- Cross wall of a cart body, used at both ends of the battery bay; 300 a year.
- Position: between side walls 542 mm apart, from z 25 above the floor to the underside of a cover at z 305. Measure x from the centre plane and depth from the rear face.
- Cover: M4 screws from above at x ±215, 24 mm ahead of the rear face.
- Cables: four bundles, each in a grommet for a 40 mm hole, at x ±172, z 165 and 225.
- Battery floor: 3 mm sheet between the two walls, welded to both at z 25 to 28 and to the sides. It bears two batteries of 23 kg, about 450 N.
- At the rear place only, a plate of switchgear hangs on M4 screws at x ±100, z 132, with about 30 N.
- At the front place, a drive unit is lowered close to the front face and needs 200 mm of free width about the centre.
- The wall must keep the body square. Low mass is welcome.

One shape for both places saves a drawing and a chance of mixing them up, so each wall has all the holes, including the two that only the rear one uses.

The loads are small and the wall works mainly as a shear panel between the sides. Even half of the batteries' weight, 225 N spread along one wall, bends the 125 mm of sheet below the window with only about 2 N/mm². Laser-cut S235 of 3 mm is enough, and still gives the cover's M4 screws four turns of thread.

The top is bent forward into a 38 mm flange for those screws. A full-width flange would stand in the drive unit's way, so it is cut out between x ±175. Small reliefs part the flange from the upright edge there, and the two remaining tabs bend cleanly.

A window of 250 x 116 mm with 30 mm corners takes out about 0.66 kg. It leaves 27 mm of sheet beside the cable holes. The wall is welded in and powder coated with the body, threads masked.

CAD program (CadQuery, mm):

```python
"""Bulkhead."""

import cadquery as cq

HALF = 275  # half width
WALL = 4  # thickness of the body's side walls
PARTITION = 3
INNER = HALF - WALL
BOTTOM, TOP = 25, 305
BULKHEAD_FLANGE = 38
BULKHEAD_GAP = 175
BULKHEAD_WAYS = [(side * 172, z) for side in (-1, 1) for z in (165, 225)]
BIG_WAY = 40
COVER_SCREW_X = 215
COVER_SCREW_IN = 24
PANEL_SCREWS = [(-100, 132), (100, 132)]
CLEAR = {3: 3.4, 4: 4.5, 5: 5.5, 6: 6.6, 8: 9, 10: 11}
SIDES = (-1, 1)

# bent sheet: upright wall with a flange along its top
wall = (
    cq.Workplane("YZ", origin=(-INNER, 0, 0))
    .polyline([
        (0, BOTTOM),
        (0, TOP),
        (-BULKHEAD_FLANGE, TOP),
        (-BULKHEAD_FLANGE, TOP - PARTITION),
        (-PARTITION, TOP - PARTITION),
        (-PARTITION, BOTTOM),
    ])
    .close()
    .extrude(2 * INNER)
    .edges(cq.selectors.NearestToPointSelector((0, 0, TOP)))
    .fillet(2 * PARTITION)
    .edges(cq.selectors.NearestToPointSelector((0, -PARTITION, TOP - PARTITION)))
    .fillet(PARTITION)
)

# batteries and drive unit pass between the flanges
wall = wall.cut(
    cq.Workplane("XY", origin=(0, -BULKHEAD_FLANGE, TOP - 3 * PARTITION))
    .box(2 * BULKHEAD_GAP, BULKHEAD_FLANGE, 3 * PARTITION, centered=(True, False, False))
)
wall = wall.union(
    cq.Workplane("XY", origin=(0, -PARTITION, TOP - 3 * PARTITION))
    .box(2 * (BULKHEAD_GAP - 6), PARTITION, 3 * PARTITION, centered=(True, False, False))
)

wall = wall.cut(cq.Workplane("XZ").pushPoints(BULKHEAD_WAYS).circle(BIG_WAY / 2).extrude(PARTITION))
wall = wall.cut(cq.Workplane("XZ").pushPoints(PANEL_SCREWS).circle(CLEAR[4] / 2).extrude(PARTITION))
wall = wall.cut(
    cq.Workplane("XY", origin=(0, 0, TOP))
    .pushPoints([(s * COVER_SCREW_X, -COVER_SCREW_IN) for s in SIDES])
    .circle(4 / 2)
    .extrude(-PARTITION)
)
wall = wall.cut(
    cq.Workplane("XZ", origin=(0, 0, 208))
    .placeSketch(cq.Sketch().rect(250, 116).vertices().fillet(30))
    .extrude(PARTITION)
)

result = wall
```
